Sixteen leads leave a drone's power-board case through its flat face, 133.6 x 83.6 mm. Close the gaps round them against damp salt air. The case's own holes are 1 mm wider than the leads.

Lead centres in mm from the middle of the face (x, y):

- 4.5 mm leads: (±5.5, -30), (24.4, -30), (31.6, -30), (-39.6, -30), (-32.4, -30)
- 4 mm leads: (-26, 31), (57, -16), (42, 34), (-42, 31)
- 3 mm leads: (-56, -4), (-56, -18), (57, 0), (20, 34), (4, 34)
- four loose 1.2 mm cores, together 3 mm across, as one lead: (-56, 16)

Four M3 cap screws at (±60, ±35) have heads 5.5 mm across on the same face. They must stay free for a key. The leads are threaded through before they get their plugs. They move only with vibration. Make 50 a year.

One soft sheet can close the gaps round all sixteen leads, where separate grommets would be sixteen small parts to fit. I use closed-cell foam, which doesn't soak up water, 3 mm thick and glued to the case.

Each hole is 1 mm smaller than its lead, so the foam covers the wider hole in the case. The holes are thus 3.5, 3 and 2 mm wide, and the closest pair still has 3.7 mm of foam between its holes.

That gives a grip of 0.5 mm a side. With holes only 0.2 mm smaller than their leads it would be 0.1 mm a side, and the scatter of the laser's cut and of the lead's diameter can use that up.

The foam can't reach between the four loose cores at (-56, 16), and air would pass along them. So once the plugs are in and the case is screwed down over them, the cores are spread where they leave the foam, and neutral-cure silicone is worked in between them. Any sooner, it would bond them to the foam, and the case couldn't slide home along them. For the same reason it has to be cut away before the case comes off again, and renewed afterwards.

The sheet is 130 x 80 mm. An 11 mm radius is cut out of each corner; the screw's head reaches 9.8 mm from that corner, so it stays clear. The outline and all holes are laser-cut in one pass, without a die.

The model, in FreeCAD:

```python
"""Lead seal. Closed-cell foam on the case's face; it grips each lead.
Silicone goes between the fan's four loose cores once the case is screwed down."""

import FreeCAD as App
import Part
from FreeCAD import Vector

SIDES = (1, -1)  # right, left
BOARD_W = 130
BOARD_H = 80
BOARD_EDGE = 5
BOARD_PLUGS = {"battery": (0, -30), "motors": (28, -30), "generator": (-36, -30), "starter": (-56, -4), "fan": (-56, 16), "servos": (-26, 31),
               "terminal": (57, -16), "computer": (57, 0), "avionics": (42, 34), "ignition": (20, 34), "switch": (4, 34), "flight": (-42, 31), "head": (-56, -18)}
BOARD_LEADS = {"battery": (4.5, 11), "motors": (4.5, 7.2), "generator": (4.5, 7.2), "starter": (3, 0), "fan": (3, 0), "servos": (4, 0), "terminal": (4, 0),
               "computer": (3, 0), "avionics": (4, 0), "ignition": (3, 0), "switch": (3, 0), "flight": (4, 0), "head": (3, 0)}  # diameter, and the pitch of a pair
LEAD_SEAL_T = 3

LEAD_HOLES = [(Vector(x + way * BOARD_LEADS[name][1] / 2, y, 0), BOARD_LEADS[name][0]) for name, (x, y) in BOARD_PLUGS.items() for way in SIDES[:1 + bool(BOARD_LEADS[name][1])]]

seal = Part.makeBox(BOARD_W, BOARD_H, LEAD_SEAL_T, Vector(-BOARD_W / 2, -BOARD_H / 2, 0))
corners = [Part.makeCylinder(2 * BOARD_EDGE + 1, LEAD_SEAL_T, Vector(i * BOARD_W / 2, j * BOARD_H / 2, 0)) for i in SIDES for j in SIDES]
bores = [Part.makeCylinder((d - 1) / 2, LEAD_SEAL_T, place) for place, d in LEAD_HOLES]
seal = seal.cut(corners + bores)

result = seal
Part.show(result)
```
